- Job: closes the outboard side of a robot vacuum's swinging wheel gearcase and carries the arm's outer pivot.
- Datum: pivot axis at x = y = 0, x toward the wheel axle, z outboard from the gearcase's inner face.
- Gearcase: rim at z = 12, outline round radii 14.5 at x = 0 and 20.5 at x = 52.6, wall 2 at its root; at the rim its inside lies on radii 12.6 and 18.6. Posts with 1.75 mm pilot holes at (22, ±18.2) and (68, ±15.4).
- Gear pins, 2 mm, at x = 14 and 31.4, end at z = 14.
- Axle bush, 8 mm outside and 4 long, at x = 52.6, z = 9 to 13.
- A gear of radius 14.2 turns about x = 31.4 at z = 7.4 to 11.2.
- Chassis wall at z = 16.4 to 19 at its root and 16.7 to 18.7 at the pivot's height, with an 8.4 mm bearing hole on the pivot axis; the arm swings 30°.
- At wheel stall, up to 50 N on the bush, 25 N on the second pin and 25 N on the pivot.
- Hair and grit outside.
- 400,000 a year.

The cover must hold a bush, two pins and a pivot in line, so one moulding forms all four seats. ABS is enough: 25 N on the 2 x 2 mm of pin in its seat is about 6 MPa.

The plate is 2 mm thick. A lip 0.6 mm high fits inside the gearcase's wall with 0.15 mm of gap; it locates the cover and gives hair a corner to turn. The pins end in blind caps, so they can't walk out.

The bush's boss reaches in to z = 9. It is 11.6 mm across, which leaves 1.2 mm to the neighbouring gear.

The pivot is an 8 mm trunnion with 0.2 mm of play all round. Below it a 13 mm shoulder stops at the chassis wall and locates the arm sideways. The trunnion is hollow, with walls of about 1.8 mm, because a solid one would sink and lose its roundness. Four 2.5 mm holes take screws into the posts.

The model, in build123d:

```python
"""Arm cover."""

import math
from build123d import *

DRAFT = 0.6  # degrees, on the bush's boss
PLAY = 0.2  # room past the end of each gear pin
SIDES = (1, -1)  # +y and -y of the arm's middle line
SMALL, LARGE = 2.2, 2.9  # thread-forming screws
CLEAR = {SMALL: 2.5, LARGE: 3.2}
BOSS = {SMALL: 4.4, LARGE: 5.8}
BUSH_GRIP = 0.1
RIB = 2.6  # root of the chassis's tall walls
WHEEL_STAGES = [(0.5, 12, 44), (0.6, 12, 46), (0.8, 11, 42)]  # module, pinion, wheel
GEAR_AT = [sum(m * (a + b) / 2 for m, a, b in WHEEL_STAGES[:k]) for k in range(4)]
ARM_L = GEAR_AT[3]
ARM_X = 117
ARM_W = 14
ARM_WALL = 2
ARM_R = (14.5, 20.5)
TRUNNION_D = 8
ARM_LUGS = [(x, s * y) for s in SIDES for x, y in ((22, 18.2), (ARM_L + 15.4, 15.4))]
WELL_X = (93.2, 136)
PIN_SEAT = 2.05
PIN_CAP = 4.4


def slope(angle):
    return math.tan(math.radians(angle))


def polar(r, angle, about=(0, 0)):
    return about[0] + r * math.cos(math.radians(angle)), about[1] + r * math.sin(math.radians(angle))


def outline(*corners):
    """A sketch through corners (u, v), or (u, v, radius) where they are rounded."""
    points, runs = [Vector(c[0], c[1]) for c in corners], []
    for k, p in enumerate(points):
        r = corners[k][2] if len(corners[k]) > 2 else 0
        a, b = (points[k - 1] - p).normalized(), (points[(k + 1) % len(points)] - p).normalized()
        half = math.acos(max(-1, min(1, a.dot(b)))) / 2
        runs.append([p + a * (r / math.tan(half)), p + (a + b).normalized() * (r / math.sin(half) - r), p + b * (r / math.tan(half))] if r else [p])
    edges = []
    for run, following in zip(runs, runs[1:] + runs[:1]):
        if len(run) > 1:
            edges.append(Edge.make_three_point_arc(*run))
        if (run[-1] - following[0]).length > 1e-6:
            edges.append(Edge.make_line(run[-1], following[0]))
    face = Face(Wire(edges))
    return face if face.normal_at().Z > 0 else -face


def lobe(a, ra, b, rb):
    """A sketch round two circles and their tangents."""
    way = math.degrees(math.atan2(b[1] - a[1], b[0] - a[0]))
    side = math.degrees(math.acos((ra - rb) / math.dist(a, b)))
    p, q, r, s = polar(ra, way + side, a), polar(ra, way - side, a), polar(rb, way - side, b), polar(rb, way + side, b)
    return Face(Wire([Edge.make_three_point_arc(p, polar(ra, way + 180, a), q), Edge.make_line(q, r), Edge.make_three_point_arc(r, polar(rb, way, b), s), Edge.make_line(s, p)]))


def prism(sketch, z0, z1, draft=DRAFT):
    """A sketch extruded from z0 to z1; it narrows by the draft on its way."""
    solid = Solid.extrude(Pos(0, 0, z0) * sketch.face(), (0, 0, z1 - z0))
    walls = [f for f in solid.faces() if abs(f.normal_at().Z) < 0.5]
    return solid.draft(walls, Plane((0, 0, z0), z_dir=(0, 0, z1 - z0)), draft) if draft else solid


def turned(*profile, at=(0, 0)):
    """A profile of (radius, z) corners, revolved about an upright axis."""
    return Pos(*at) * Solid.revolve(Plane.XZ * outline(*profile), 360, Axis((0, 0, 0), (0, 0, 1))).rotate(Axis.Z, 90)


def rod(d, z0, z1, at=(0, 0)):
    return Solid.make_cylinder(d / 2, abs(z1 - z0), Plane((*at, min(z0, z1))))


def post(d, z0, z1, at=(0, 0)):
    """A drafted pin or boss from its root at z0 to its tip, of diameter d, at z1."""
    return turned((0, z0), (d / 2 + abs(z1 - z0) * slope(DRAFT), z0), (d / 2, z1), (0, z1), at=at)


ARM_SPLIT = ARM_W - ARM_WALL
OUTER_BUSH = (4, 8, 4)
OUTER_BUSH_Z = 9


def arm_outline(inset):
    return lobe((0, 0), ARM_R[0] - inset, (ARM_L, 0), ARM_R[1] - inset)


with BuildPart() as cover:
    add([prism(arm_outline(0.1), ARM_SPLIT, ARM_W, 0), *[rod(BOSS[SMALL] + 0.4, ARM_SPLIT, ARM_W, p) for p in ARM_LUGS]])
    add(prism(arm_outline(ARM_WALL + 0.05) - arm_outline(ARM_WALL + 1.05), ARM_SPLIT - 0.6, ARM_SPLIT, 0))  # lip that locates it and keeps hair out
    shoulder, seat = WELL_X[1] - RIB - ARM_X, (OUTER_BUSH[1] - BUSH_GRIP) / 2
    add(turned((0, ARM_W), (6.5, ARM_W), (6.5, shoulder), (TRUNNION_D / 2, shoulder), (TRUNNION_D / 2, shoulder + 2.6), (TRUNNION_D / 2 - 0.4, shoulder + 3), (0, shoulder + 3)))
    add([post(OUTER_BUSH[1] + 3.6, ARM_SPLIT, OUTER_BUSH_Z, (ARM_L, 0)), *[rod(PIN_CAP, ARM_W, ARM_W + 1.4, (x, 0)) for x in GEAR_AT[1:3]]])
    add([
        turned((0, ARM_SPLIT), (4.6, ARM_SPLIT), (4.6, ARM_W + 0.6), (2.3, ARM_W + 0.6), (2.2, shoulder + 1.4), (0, shoulder + 1.4)),
        turned((0, OUTER_BUSH_Z), (seat + 0.3, OUTER_BUSH_Z), (seat, OUTER_BUSH_Z + 1.2), (seat, OUTER_BUSH_Z + OUTER_BUSH[2]), (0, OUTER_BUSH_Z + OUTER_BUSH[2]), at=(ARM_L, 0)),
        *[rod(PIN_SEAT, 0, ARM_W + PLAY, (x, 0)) for x in GEAR_AT[1:3]],
        *[rod(CLEAR[SMALL], 0, ARM_W + 1, p) for p in ARM_LUGS]], mode=Mode.SUBTRACT)

result = cover.part
```
